A strain wave gear's fixed ring has to stand 12.5 mm behind its output bearing, on the same axis within about 0.01 mm. Your part joins the two. Datum: the bearing's rear face.

The bearing is 73 across with a raised pilot 59.99 in diameter, 2.5 high. The gear ring, 60 across, faces it at 12.5 with a pilot of 47.99, 2.5 high, and eight M3 screws on a 54 circle, from 22.5°, that reach 8 mm in. A 44 mm cup turns inside. The housing's 73 bore must not influence the centring.

Eight M3 screws on a 67 circle, from 0°, pass through to the housing. On it, M3 keepers at 67.5° and 247.5° end in your part, two at 157.5° and 337.5° pass, and a rear 3 mm dowel at 202.5° clocks the next part. Peak torque is 70 N m, in grease. Make 2,400 a year.

Concentricity decides how this is made. I turn it from 6061-T6 tube and bore both seats in one chucking, so no re-clamping error comes between them.

The front seat is 60 across and 3 deep, the rear bore 48: each has 0.01 mm of play on its pilot. The front seat is 0.5 deeper than the pilot is high, so the flat faces meet. The 48 bore leaves 2 mm round the cup. Outside I stop at 72.6, which stands 0.2 clear of the housing all round.

The ring's eight M3 threads run through the 9.5 mm left behind the front seat, so the screws get 8 mm of thread in aluminium. At 3.5 kN each and a friction of 0.15 they hold 8 x 3,500 x 0.15 x 0.027 = 113 N m, above the 70 N m peak. The outer circle has clearance holes, two blind keeper threads and a dowel hole reamed 6 deep.

The part in build123d (millimetres):

```python
"""Wrist gear spacer. The datum, the bearing's rear face, lies at z = 16; z runs back from it to the gear ring's face at 28.5."""

import math
from dataclasses import dataclass
from types import SimpleNamespace as Sizes
from build123d import *

SEAT = 0.01
EDGE = 0.3
GAP = 0.5
PITCH = {2: 0.4, 2.5: 0.45, 3: 0.5, 4: 0.7, 5: 0.8, 6: 1, 8: 1.25, 16: 1.5}
CLEAR = {2: 2.4, 2.5: 2.9, 3: 3.4, 4: 4.5, 5: 5.5, 6: 6.6, 8: 9}
POINT = 0.3  # a 118 degree point's length over the drill's diameter
BEARINGS = {"6706": (30, 37, 4), "6805": (25, 37, 7), "6803": (17, 26, 5), "6704": (20, 27, 4), "6701": (12, 18, 4), "6801": (12, 21, 5)}
LARGE = Sizes(
    name="Large", d=118, belly=123, rear_d=119, length=130, stub_z=70.5, stub=63, neck=12, cap_h=19.5, cap_r=12,
    wall=4, cap_wall=2.5, neck_d=115, socket_d=106, throat_d=101, rim_m=4, rim_n=10, rim_l=10, slip=0.06,  # walls and coupling
    lip=6, mouth_d=98, mouth_l=8, cord=1.5, ledge_d=86, ledge_t=10,  # cap seat and gear ledge
    seal=(100, 110, 4), skirt_d=92, pocket_d=92, web=7.5, out_m=5, out_n=8, out_pcd=66, out_l=16, pin=4,  # output flange
    gear=25, spline_d=85, spline_t=10, spline_boss=67, spline_pcd=75, spline_m=4, spline_n=12, spline_screw=20, head_room=7.5,  # the gear's rigid ring
    gear_l=46, cup_d=63.4, cup_hub=40, cam_t=10, cam_web=5, keepers=(16, 30),  # its cup and cam; screws from bearing to spacer and to support
    gear_d=107, race_d=78, roller_d=86, roller_z=11, roller_l=20, gear_m=5, gear_n=8, gear_pcd=96, gear_screw=50,  # crossed rollers for 260 Nm of tilt
    nose_d=32, hub_d=45, hub_t=5, hub_pcd=38, hub_screw=10, rotor_seat=28, snap_d=24.2, tail_d=24, flats=22.5, disc_seat=21,  # rotor shaft
    tube_d=17, tube_bore=13, inner_seal=(17, 23, 3), front="6706", rear="6805", inner="6803",  # hollow shaft and bearings
    nut_m=16, nut_p=0.75, nut_af=19, tube_flats=15,  # seat and nut of the output's encoder disc
    support_d=85, support_t=5, support_end=92.5, plate_z=98, plate_pcd=78, plate_screw=12, m=3, notch=8, window=52,  # support and plate
    stator_d=70, stator_bore=42, stack_z=61.5, stack=25, turns=4,  # motor
    brake_d=64, brake_t=14, brake_pcd=57, brake_screw=20, disc_d=34.5, reader="iC-MU150",  # brake and encoders
    pillar_af=5.5, board_d=96, board_flat=38, pass_y=12, bundle=5.4,  # board and bus
    cap_pcd=105, cap_start=0, cap_screw=16,
    sockets={"J1": (240, 29, 11), "J2": (0, 29, -10), "J3": (120, 38, 0), "J4": (240, 41, -6), "J5": (240, 29, -9)},
    rated=87, peak=204, motor="70x25 48 V 530 W 1.7 Nm", amps=10,  # both torques are the gear's; it bears 133 on average, and the motor gives 136
    brake="2 Nm", strands=2, leads=(80, 60), bows=(40, 34),
    grams=Sizes(outer=330, inner=660, spline=165, cup=55, cam=105, stator=385, rotor=132, brake=250, lining=35, disc=14, out_disc=7, nut=2, screw=1.4),
)
WRIST = Sizes(
    name="Wrist", d=79, belly=81, rear_d=79, length=110, stub_z=62, stub=42, neck=9, cap_h=13, cap_r=7.5,
    wall=3.2, cap_wall=2, neck_d=77, socket_d=70, throat_d=66, rim_m=3, rim_n=8, rim_l=8, slip=0.05,
    lip=4.5, mouth_d=69.5, mouth_l=7, cord=1, ledge_d=61, ledge_t=7,
    seal=(67, 75, 4), skirt_d=62, pocket_d=59, web=5.5, out_m=4, out_n=8, out_pcd=42, out_l=12, pin=3,
    gear=17, spline_d=60, spline_t=8, spline_boss=48, spline_pcd=54, spline_m=3, spline_n=8, spline_screw=16, head_room=5.8,
    gear_l=37, cup_d=44, cup_hub=27, cam_t=8, cam_web=3.5, keepers=(12, 25),
    gear_d=73, race_d=52, roller_d=60, roller_z=9, roller_l=16, gear_m=3, gear_n=8, gear_pcd=67, gear_screw=40,
    nose_d=21, hub_d=32, hub_t=5, hub_pcd=26, hub_screw=8, rotor_seat=18.5, snap_d=16.4, tail_d=16.5, flats=15.5, disc_seat=15,
    tube_d=12, tube_bore=9, inner_seal=(12, 16, 3), front="6704", rear="6803", inner="6701",
    nut_m=11, nut_p=0.5, nut_af=14, tube_flats=10.4,
    support_d=60, support_t=4, support_end=70.5, plate_z=74, plate_pcd=55, plate_screw=8, m=2.5, notch=7, window=38,
    stator_d=50, stator_bore=30, stack_z=51.5, stack=14, turns=3,
    brake_d=46, brake_t=11, brake_pcd=41, brake_screw=16, disc_d=30, reader="iC-MU",
    pillar_af=4, board_d=68, board_flat=28, pass_y=7, bundle=4.5, cap_pcd=55, cap_start=60, cap_screw=8,
    sockets={"J1": (240, 22.5, 8), "J2": (0, 21.5, -8), "J3": (120, 27, -1), "J4": (240, 20, -5), "J5": (0, 22, 15.5)},
    rated=31, peak=70, motor="50x14 48 V 140 W 0.45 Nm", amps=2.7,  # both torques are the gear's
    brake="0.4 Nm", strands=1, leads=(70, 50), bows=(34, 27),
    grams=Sizes(outer=142, inner=230, spline=70, cup=22, cam=48, stator=115, rotor=42, brake=100, lining=12, disc=10, out_disc=6, nut=1, screw=0.6),
)
BOARD_T = 1.6
READ_GAP = 1.5
DISC_H = 5
DISC_HUB, DISC_NUT = 2.5, 2  # the output's disc lies between a shoulder and a nut
BOSS_H, KEEPER_M, KEEPER_ANGLES = 2.5, 3, (67.5, 157.5)  # pilots of bearing and rigid ring; screws that keep the cartridge together
COLLAR_L = 3.6
PILLAR_H = 8
for j in (LARGE, WRIST):
    j.reach = j.stub + j.neck + GAP  # from this axis to the next module's output face
    j.spigot = j.neck + GAP
    j.spigot_d = j.socket_d - j.slip
    j.journal_d = j.tube_d - SEAT  # g5: the hollow shaft slides in its bearing
    j.key_z = j.neck - j.pin
    j.pin_angle = 180 / j.gear_n  # the housing's dowel stands between two gear screws, the spacer's opposite
    j.band_bore = j.neck_d - (1.2 if j is LARGE else 0.8)  # stretched on
    j.ledge_z = j.gear_l + j.support_t
    j.hub_z = j.gear_l - GAP
    j.spline_z = j.hub_z - j.spline_t
    j.nose_z = j.hub_z - BEARINGS[j.inner][2] - 1
    j.land_end = j.hub_z + j.inner_seal[2] + 1
    j.front_z = j.hub_z + j.hub_t + GAP
    j.wave_z = j.front_z + BEARINGS[j.front][2]
    j.rear_z = j.plate_z - BEARINGS[j.rear][2]
    j.tail_z = j.plate_z + COLLAR_L
    j.brake_end = j.plate_z + j.brake_t
    j.disc_z = j.brake_end + DISC_H + GAP
    j.board_z = j.disc_z + READ_GAP
    j.board_top = j.board_z + BOARD_T
    j.tube_step = j.board_top + READ_GAP
    j.tube_top = j.tube_step + DISC_HUB + DISC_NUT + GAP
    j.thread_z = j.tube_step + DISC_HUB - 1.5 * j.nut_p
    j.bridge_z = j.board_top + PILLAR_H
    j.end = j.length + j.lip
    j.lip_d = j.rear_d - 2 * j.cap_wall - 0.5
    j.groove_d = j.rear_d - 2 * j.cap_wall - 1.6 * j.cord - 0.1
    j.groove_z = j.length + j.lip / 2
    j.sill = j.ledge_z + j.ledge_t + 4


def half_section(points, plane=Plane.XZ):
    """Half the section of a round piece, from corners (diameter, z); a third size is a chamfer, or a radius if negative."""
    with BuildSketch(plane) as section:
        with BuildLine():
            Polyline([(p[0] / 2, p[1]) for p in points], close=True)
        make_face()
        for d, z, size in (p for p in points if len(p) == 3):
            corner = section.vertices().sort_by_distance((d / 2, z, 0))[0]
            if size > 0:
                chamfer(corner, size)
            else:
                fillet(corner, -size)
    return section.sketch


def ring_section(bore, d, z0, z1):
    return half_section([(bore, z0), (d, z0), (d, z1), (bore, z1)])


def around(r, angle, z=0):
    return (r * math.cos(math.radians(angle)), r * math.sin(math.radians(angle)), z)


def facing(at, out):
    return Plane(at, z_dir=out).location


def bolt_circle(pcd, count, z, start=0, up=1):
    return [facing(around(pcd / 2, start + 360 * k / count, z), (0, 0, up)) for k in range(count)]


@dataclass
class Holes:
    """Like holes. Each place lies in a mouth, with its z out of the metal."""

    name: str
    places: list
    d: float
    depth: float
    thread: float = 0  # tapped so deep
    sink: float = 0  # countersunk to this diameter
    counter: tuple = ()  # counterbore: diameter, depth
    ream: float = 0  # reamed so deep
    fine: float = 0  # the pitch, where it isn't the usual one

    @property
    def pitch(self):
        return self.fine or PITCH[self.d]

    @property
    def drill(self):
        if self.ream:
            return round(self.d - (0.2 if self.d < 13 else 0.5), 1)
        return round(self.d - (self.pitch if self.thread else 0), 2)

    def cutter(self):
        with BuildPart() as tool:
            revolve(half_section([(0, 0), (self.drill, 0), (self.drill, -self.depth), (0, -self.depth - POINT * self.drill)]), Axis.Z)
            if self.thread or self.ream:
                revolve(ring_section(0, self.d, -(self.thread or self.ream), 0), Axis.Z)
            if self.sink:
                revolve(half_section([(0, 0), (self.sink, 0), (0, -self.sink / 2)]), Axis.Z)
            if self.counter:
                revolve(ring_section(0, self.counter[0], -self.counter[1], 0), Axis.Z)
        return tool.part


def tapped(name, places, m, deep, fine=0):
    return Holes(name, places, m, deep + 3 * (fine or PITCH[m]), thread=deep, fine=fine)


def tapped_through(name, places, m, wall):
    return Holes(name, places, m, wall + 3.8 * PITCH[m], thread=wall + 2.2 * PITCH[m])


def dowelled(name, places, d, deep):
    return Holes(name, places, d, deep + 1, ream=deep)


def drill(*patterns):
    """Takes the holes out of the piece being built."""
    for holes in patterns:
        cutter = holes.cutter()
        with Locations(*holes.places):
            add(cutter, mode=Mode.SUBTRACT)


def spline_screws(j, z, up=1):
    return bolt_circle(j.spline_pcd, j.spline_n, z, 180 / j.spline_n, up)


def keeper_screws(j, z):
    """Two hold the bearing to the spacer, and two hold both to the stator support."""
    return [bolt_circle(j.gear_pcd, 2, z, angle, up=-1) for angle in KEEPER_ANGLES]


def spacer_pin(j, z):
    return bolt_circle(j.gear_pcd, 1, z, 180 + j.pin_angle)


def spacer_holes(j):
    thick, (short, long) = j.spline_z - j.roller_l, keeper_screws(j, j.roller_l)
    return [
        Holes("gear screws", bolt_circle(j.gear_pcd, j.gear_n, j.spline_z), CLEAR[j.gear_m], thick + GAP),
        tapped_through("ring threads", spline_screws(j, j.spline_z), j.spline_m, thick - BOSS_H - GAP),
        dowelled("support dowel", spacer_pin(j, j.spline_z), j.pin, 2 * j.pin),
        tapped("keeper threads", short, KEEPER_M, j.roller_z + j.keepers[0] - j.roller_l + 1.2),
        Holes("keeper screws", long, CLEAR[KEEPER_M], thick + GAP),
    ]


j = WRIST

d, floor = j.gear_d - 0.4, j.roller_l + BOSS_H + GAP
with BuildPart() as piece:
    revolve(half_section([(j.roller_d, j.roller_l, EDGE), (d, j.roller_l, EDGE), (d, j.spline_z, EDGE), (j.spline_boss, j.spline_z, EDGE),
                          (j.spline_boss, floor, EDGE), (j.roller_d, floor)]), Axis.Z)
    drill(*spacer_holes(j))

result = piece.part
```
